A vapour valve runs at up to 200 °C, and its air actuator has rubber rings that should stay cooler. The bonnet joins the two, clamps the diaphragm and guides the stem. Heights are from the diaphragm's upper face.

- Valve body: 20 mm bore, ending at 6.3 mm. The diaphragm is supported outside 17.5 mm and rises 0.5 mm in the middle.
- Nut: screws on the body and presses the bonnet down; its hole is 12.5 mm.
- Stem: 316L, 5.95 mm, slides 0.5 mm without lubricant.
- Actuator barrel: underside at 25.3 mm, M12 x 1 thread, inner shoulder at 32.3 mm, then a 9.2 mm bore. The stem's O-ring needs this bore from 34.3 mm up.

With the valve shut, its spring pulls the barrel away from the body with 200 N. The barrel must sit true to the stem. Three valves per machine, 120 bonnets a year.

I turn the bonnet from 17-4PH. It is harder than the 316L stem, which lowers the risk of seizing where they slide dry.

The foot is 19.95 mm across and 8.3 mm high. It stands 2 mm out of the body, so the nut presses on it and not on the body. A recess 17.5 mm wide and 1.5 mm deep leaves a narrow rim to clamp the diaphragm, and room for its 0.5 mm rise.

Between foot and thread the neck is waisted to 9.5 mm for 11 mm. Its section is 43 mm², half that of a 12 mm neck, so this length passes half the heat. The spring's pull gives only 200 / 43 = 5 MPa.

The stem's 6 mm bore is 32.8 mm long and is cut in one chucking with the clamping rim. Above the M12 thread a 9.16 mm spigot, 2 mm long, centres the barrel, and its end closes the O-ring's groove.

The part in OpenSCAD (millimetres):

```openscad
// Bonnet. Clamps the diaphragm's rim; its long neck keeps the heat from the actuator, and its spigot centres the barrel.
// The diaphragm's upper face, from which the brief counts heights, is at z = 16.7 here.

$fn = 96;

SEAT_Z = 16.4;
DIAPHRAGM_T = 0.3;
DIAPHRAGM_SPAN = 17.5;
BONNET_Z = 25;
NECK_Z = 49;
STEM_SEAL_D = 9.2;
SPIGOT_L = 2;
BARREL_Z = 42;
NECK_THREAD = [12, 1];
GUIDE_D = 6;

BONNET_D = 19.95;
NECK_D = 9.5;
THREAD_LEAD = 0.5;
LEAD = 0.3;

// A profile of [diameter, z] revolved about z.
module turned(profile) {
    rotate_extrude()
        polygon([for (p = profile) [p[0] / 2, p[1]]]);
}

rim = SEAT_Z + DIAPHRAGM_T;
spigot = STEM_SEAL_D - 0.04;
top = NECK_Z + SPIGOT_L;
recess = rim + 1.5;

turned([
    // outside, from the rim up
    [DIAPHRAGM_SPAN, rim],
    [BONNET_D - 2 * LEAD, rim],
    [BONNET_D, rim + LEAD],
    [BONNET_D, BONNET_Z],
    [NECK_THREAD[0], BONNET_Z],
    [NECK_THREAD[0], 30],
    [NECK_D, 30],
    [NECK_D, BARREL_Z - 1],
    [NECK_THREAD[0], BARREL_Z - 1],
    [NECK_THREAD[0], NECK_Z - THREAD_LEAD],
    [NECK_THREAD[0] - 2 * THREAD_LEAD, NECK_Z],
    [spigot, NECK_Z],
    [spigot, top - LEAD],
    [spigot - 2 * LEAD, top],
    // stem guide and diaphragm recess, from the top down
    [GUIDE_D, top],
    [GUIDE_D, recess + LEAD],
    [GUIDE_D + 2 * LEAD, recess],
    [DIAPHRAGM_SPAN, recess]
]);
```
